Small bearings in a delta robot's rod joints lie in half-round seats. Each needs a cover that keeps it in.

- Bearing: outer ring 9 across, its 10.3 flange outside the seat.
- Leg below: a flat face, 15.5 × 3.5, with half a bore of 9.02 and two M1.6 threads 12.3 apart. Its half and the cover's may together be up to 0.05 off in depth.
- The ring is bedded in the leg with an adhesive. The cover must not squeeze it, or the bearing runs rough.
- Load: up to 200 N, which may pull away from the leg.
- Room: 6.5 above the leg's face, and no wider or thicker than the leg.
- The joints hang over open goods and move at 10 g.
- There are 48 in a robot, so 2,880 a year.

At 2,880 a year a tiny part must cut quickly and cleanly, so I mill it from free-cutting brass.

It is as large as the leg's face, 15.5 × 3.5. Both ears, 3 high, sit flat on the leg, so the screws clamp cap to leg and not to the bearing. The half seat is 9.1, wider than the leg's 9.02; that leaves room for the depth error of both halves. The seat is reamed as a whole hole and then halved.

Over the bearing a rib, 9 wide, rises to 5.7 and leaves 1.15 of brass above the ring. Its upper edges are rounded by 2.

The screws stand in 1.8 mm holes. Tightened with 0.12 N m, each gives about 0.12 / (0.2 × 0.0016) = 375 N. The pair holds 750 N against the 200 N that pulls. So short a screw soon works loose at 10 g, so both go in with a medium thread locker, and nothing drops into the goods.

CAD program (CadQuery, mm):

```python
"""Bearing cap. Closes the seat of one pivot bearing, whose axis is x; both ears sit on the leg, whose face is z = 0."""

import cadquery as cq

CLEAR = {1.6: 1.8, 3: 3.4, 4: 4.5, 5: 5.5, 6: 6.6, 8: 9}
PIVOT_BEARING = (4, 9, 4)
CAP_SEAT_D = PIVOT_BEARING[1] + 0.1
LEG_W = 15.5
LEG_T = 3.5
CAP_SCREWS = 12.3
CAP_EAR = 3
CAP_H = 5.7
CAP_RIB = 9
CAP_ROUND = 2
UP = (True, True, False)


def half_bore(plane, d, length):
    """The seat of a pivot bearing, right through, along the plane's normal."""
    return cq.Workplane(plane).circle(d / 2).extrude(length / 2, both=True)


CAP_HOLES = (-CAP_SCREWS / 2, CAP_SCREWS / 2)

cap = (
    cq.Workplane("XY")
    .box(LEG_T, LEG_W, CAP_EAR, centered=UP)
    .union(cq.Workplane("XY").box(LEG_T, CAP_RIB, CAP_H, centered=UP))
    .faces(">Z")
    .edges("|X")
    .fillet(CAP_ROUND)
    .cut(half_bore("YZ", CAP_SEAT_D, 2 * LEG_T))
    .copyWorkplane(cq.Workplane("XY", origin=(0, 0, CAP_EAR)))
    .pushPoints([(0, y) for y in CAP_HOLES])
    .hole(CLEAR[1.6], CAP_EAR)
)

result = cap
```
